- Lower half of a slide-in battery pack for a toy quadcopter; also sold as a spare.
- Datum: middle of the front face, at the underside; distances back and up.
- Bay: 29.2 mm wide at the floor, 29.0 at height 11.2. Its end leans: 63.3 back at the floor, 67.3 at height 11.2. The pack may reach 97.
- Catch: the bay floor's rear rim, its front side 61.5 back, its top 0.1 below the underside.
- Cell: 25 × 44.4 × 8.3, starting 1.2 back.
- Two boards, 26.4 wide and 0.8 thick, tops at 11.2: from 1.1 to 22 back, and from 64 to 75.9. The rear one has a micro-USB inlet.
- A lid closes it at height 11.2 for good.
- One thumb frees it, at about 6 N; it must not shake loose.
- 200,000 a year, no sliding cores.

Cell and latch in a row, with the charger board above the latch's end, make the case 77 mm long. It is 28.7 mm wide, with 1 mm walls. Its rear end leans too and is 74.3 mm back at the floor, so 11 mm stands out of the bay there, and 9.7 mm at the case's rim, to hold. Three small ribs on each flank give grip there.

The latch is part of the floor: a tongue 23 mm long, 10 wide and 1.8 thick, cut free by a slit, with a 1.1 mm barb 61.2 mm back. A rib 3 mm high at its end takes the thumb. At 6 N the root sees 6 × 6 × 21.8/(10 × 1.8²) = 24 MPa, a little over half of what ABS yields at, which is fair for a short flex at every battery change. Pushed in without the thumb's help, the tongue bends harder: the rim lifts the barb 1 mm, 13.6 mm from the root, and with 2300 MPa for the stiffness of ABS that makes 3 × 2300 × 1.8 × 1/(2 × 13.6²) = 34 MPa, over three quarters of yield. It still springs back, but with little to spare. Whether 6 N lifts the barb clear is to be tested. A cross rib behind the cell and a rib along each side keep the tongue's root from tilting.

Side ribs guide the cell with 0.1 mm each side and carry both boards at height 10.4. The front lower edge is bevelled to find the bay. Everything draws straight up or down.

The part in FreeCAD (millimetres):

```python
"""Battery case. Origin at the datum, y forward, z up; only BAY_FRONT and BAY_REAR count from the quadcopter's own origin."""

import math
import FreeCAD as App
import Part
from FreeCAD import Vector

THIN = 1.0
CORE_DRAFT = 0.6
BOARD_T = 0.8
BAY_FRONT = 32.8
BAY_REAR = -30.5
BAY_LEAD_IN = 0.8
PACK_L = 77
PACK_HALF = 14.35
PACK_SPLIT = 11.2
PACK_RAKE = 3
PACK_GRIPS = (-69, -71, -73)
USB_HALF = 4.4
CELL_SIZE = (25, 44.4, 8.3)
PACK_BOARD_SPAN = (-22, -1.1)
CHARGER_SPAN = (1.1 - PACK_L, 13 - PACK_L)
LATCH_HALF, LATCH_T, LATCH_ROOT, LATCH_END, LATCH_BARB, LATCH_PLAY = 5, 1.8, -47, -70, 1.1, 0.3
THUMB_RIB = (2.4, 3)


def both(half):
    """A whole outline from its right half."""
    return [*half, *[(-p[0], *p[1:]) for p in reversed(half) if p[0]]]


def rectangle(x0, x1, y0, y1, radius=0):
    return [(x0, y0, radius), (x1, y0, radius), (x1, y1, radius), (x0, y1, radius)]


def neighbours(corners):
    """Each corner with its radius and the directions toward the corners before and after it."""
    points = [Vector(c[0], c[1], 0) for c in corners]
    found = []
    for k, (p, c) in enumerate(zip(points, corners)):
        back = (points[k - 1] - p).normalize()
        on = (points[(k + 1) % len(points)] - p).normalize()
        found.append((p, c[2] if len(c) > 2 else 0, back, on))
    return found


def inset(corners, by):
    """The same outline, so much further in; it is convex and runs counterclockwise."""
    moved = []
    for p, radius, back, on in neighbours(corners):
        n0, n1 = Vector(back.y, -back.x, 0), Vector(-on.y, on.x, 0)
        q = p + (n0 + n1) * (by / (1 + n0.dot(n1)))
        moved.append((q.x, q.y, radius and radius - by))
    return moved


def outline(corners, z=0):
    """A level wire through corners (x, y) or (x, y, radius)."""
    turns = []
    for p, radius, back, on in neighbours(corners):
        p, half = p + Vector(0, 0, z), math.acos(back.dot(on)) / 2
        run = radius / math.tan(half)
        middle = p + (back + on).normalize() * (radius / math.sin(half) - radius)
        turns.append((p + back * run, middle, p + on * run, radius))
    edges = []
    for (a, middle, b, radius), following in zip(turns, [*turns[1:], turns[0]]):
        if radius:
            edges.append(Part.Arc(a, middle, b).toShape())
        edges.append(Part.LineSegment(b, following[0]).toShape())
    return Part.Wire(edges)


def block(corners, z0, z1, draft=0):
    """An extrusion that has the outline at z0 and narrows toward z1."""
    start = outline(corners, z0)
    if draft:
        end = outline(inset(corners, abs(z1 - z0) * math.tan(math.radians(draft))), z1)
        return Part.makeLoft([start, end], True, True)
    return Part.Face(start).extrude(Vector(0, 0, z1 - z0))


def across(profile, half):
    """A side profile (y, z), extruded to both sides."""
    solid = Part.Face(outline(profile)).extrude(Vector(0, 0, 2 * half))
    solid.Placement = App.Placement(Vector(-half, 0, 0), App.Rotation(Vector(1, 1, 1), 120))
    return solid


def pack_plan(by=0):
    x, rear, front = PACK_HALF - by, by - PACK_L, -by
    r_rear, r_front = 3 - by, max(1 - by, 0.3)
    return [(-x, rear, r_rear), (x, rear, r_rear), (x, front, r_front), (-x, front, r_front)]


def pack_rake(by=0):
    return [(PACK_RAKE - PACK_L + by, -1), (-PACK_L + by, PACK_SPLIT - 2), (-PACK_L - 5, PACK_SPLIT - 2), (-PACK_L - 5, -1)]


LATCH_Y = BAY_REAR + 1.8 - BAY_FRONT + LATCH_PLAY  # the barb's face, just ahead of the bay floor's rear rim, which is 1.8 thick


def usb_notch():
    """Room in the case's rim for the flared mouth of the micro-USB socket."""
    return block(rectangle(-USB_HALF, USB_HALF, -PACK_L - 1, 2 - PACK_L), PACK_SPLIT + 0.1, PACK_SPLIT - BOARD_T, 3)


cell_rear, (rib_t, rib_h) = LATCH_ROOT + THIN, THUMB_RIB
room = block(pack_plan(THIN), PACK_SPLIT, THIN, CORE_DRAFT)
room = room.cut(across(pack_rake(THIN), 20))

case = block(pack_plan(), PACK_SPLIT, 0, CORE_DRAFT)
for y in PACK_GRIPS:
    grip = both([(PACK_HALF - 0.6, y - 0.7), (PACK_HALF + 0.6, y - 0.4), (PACK_HALF + 0.6, y + 0.4), (PACK_HALF - 0.6, y + 0.7)])
    case = case.fuse(block(grip, PACK_SPLIT, 1.5, CORE_DRAFT))
case = case.removeSplitter()
case = case.cut(across(pack_rake(), 20))
case = case.cut(across([(0, BAY_LEAD_IN + 0.1), (0, -0.1), (-BAY_LEAD_IN - 0.2, -0.1)], 20))
case = case.cut(room).cut(usb_notch())
for side in (1, -1):
    for y in (-4, PACK_BOARD_SPAN[0] + 2, -40, CHARGER_SPAN[0] + 4.5, CHARGER_SPAN[1] - 1.5):  # ribs that guide the cell and carry the boards
        x0, x1 = sorted((side * (CELL_SIZE[0] / 2 + 0.1), side * (PACK_HALF - 0.5)))
        case = case.fuse(block(rectangle(x0, x1, y - 0.6, y + 0.6), 0.5, PACK_SPLIT - BOARD_T, CORE_DRAFT))
case = case.removeSplitter()

# The latch is a tongue in the floor, with a barb and a thumb rib; its root is the rib behind the cell
slit = [(LATCH_HALF + THIN, LATCH_END - THIN, 0.5), (LATCH_HALF + THIN, LATCH_ROOT, 0.45), (LATCH_HALF, LATCH_ROOT, 0.45), (LATCH_HALF, LATCH_END + 1, 0)]
case = case.cut(block(both(slit), -1, THIN + 0.5))
case = case.fuse(block(rectangle(0.5 - PACK_HALF, PACK_HALF - 0.5, LATCH_ROOT, cell_rear), 0.5, 4, CORE_DRAFT)).removeSplitter()
for side in (1, -1):  # ribs beside the tongue keep its root from tilting
    x0, x1 = sorted(side * (LATCH_HALF + THIN + x) for x in (0.1, 1.1))
    case = case.fuse(block(rectangle(x0, x1, PACK_RAKE - PACK_L - 0.45, LATCH_ROOT + 0.5), 0.5, 3.9, CORE_DRAFT)).removeSplitter()
latch = across([(cell_rear - 0.2, 0), (LATCH_Y + 3.2, 0), (LATCH_Y + 0.6, -LATCH_BARB), (LATCH_Y, -LATCH_BARB), (LATCH_Y, 0), (LATCH_END + rib_t, 0),
                (LATCH_END + rib_t - 0.1, -rib_h, 0.5), (LATCH_END + 0.1, -rib_h, 0.5), (LATCH_END, 0), (LATCH_END + 0.05, LATCH_T), (LATCH_ROOT, LATCH_T, 1.3),
                (LATCH_ROOT + 0.3, LATCH_T + 1), (cell_rear - 0.2, LATCH_T + 1)], LATCH_HALF)
case = case.fuse(latch).removeSplitter()

result = case
Part.show(result)
```
